The insulated door of a ribbon dryer needs a rim on its back that stays cool enough to close on a soft seal and holds the edge of the hot inner sheet. Widths are from the middle and heights from the dryer's underside. The door measures ±650 mm by 31 to 312 mm; the seal, a silicone sponge good for 200 °C, touches the outermost 10 mm all round; the oven's opening is ±610 mm by 50 to 276 mm. The inner sheet, stainless, reaches ±626 mm by 42 to 284 mm, lies behind the rim, is welded to it only in the middle of its long edges and may heat up to 180 °C. Each of the 60 machines a year has one such door.

The rim separates hot from cool. If the inner sheet ran out to the seal, it would carry heat there and push the door's skin as it grew.

I therefore make the rim a separate frame of 0.91 mm DC01, cut by laser and powder coated with the door. Thin sheet carries little heat outward, and the door's skin stiffens its outer edge.

Its window matches the oven's opening, 1220 × 226 mm, with 2 mm corners. It covers the inner sheet's edge by 16 mm at the ends and 8 mm above and below. That sheet grows 626 × 17×10⁻⁶ × 160 = 1.7 mm toward each end, so it can slide behind the frame and never come out.

The outer 10 mm are flat and unbroken for the seal. The tightest place is the lower edge, where the hot sheet ends 1 mm from the seal's band. So little steel hardly cools, and the seal there may get nearly as hot as the sheet, up to 180 °C; its silicone bears 200 °C, but a common rubber sponge would not do.

CAD program (FreeCAD, mm):

```python
"""Dryer door frame. The cool rim of the door's back, which meets the gasket."""

import FreeCAD as App
import Part
from FreeCAD import Vector

LINER_T = 0.91
DRYER_HALF = 650
DRYER_SIDE = 126
DRYER_H = 312
OVEN_HALF = 610
OVEN_Z0 = 50
OVEN_Z1 = 276
GASKET_T = 6
GASKET_SQUEEZE = 2
HATCH_Z0 = 31
HATCH_BACK = -DRYER_SIDE - GASKET_T + GASKET_SQUEEZE

frame = Part.makeBox(2 * DRYER_HALF, LINER_T, DRYER_H - HATCH_Z0,
                     Vector(-DRYER_HALF, HATCH_BACK - LINER_T, HATCH_Z0))

opening = Part.makeBox(2 * OVEN_HALF, LINER_T, OVEN_Z1 - OVEN_Z0,
                       Vector(-OVEN_HALF, HATCH_BACK - LINER_T, OVEN_Z0))
corners = [e for e in opening.Edges if e.BoundBox.YLength > LINER_T / 2]
opening = opening.makeFillet(2, corners)

result = frame.cut(opening)
Part.show(result)
```
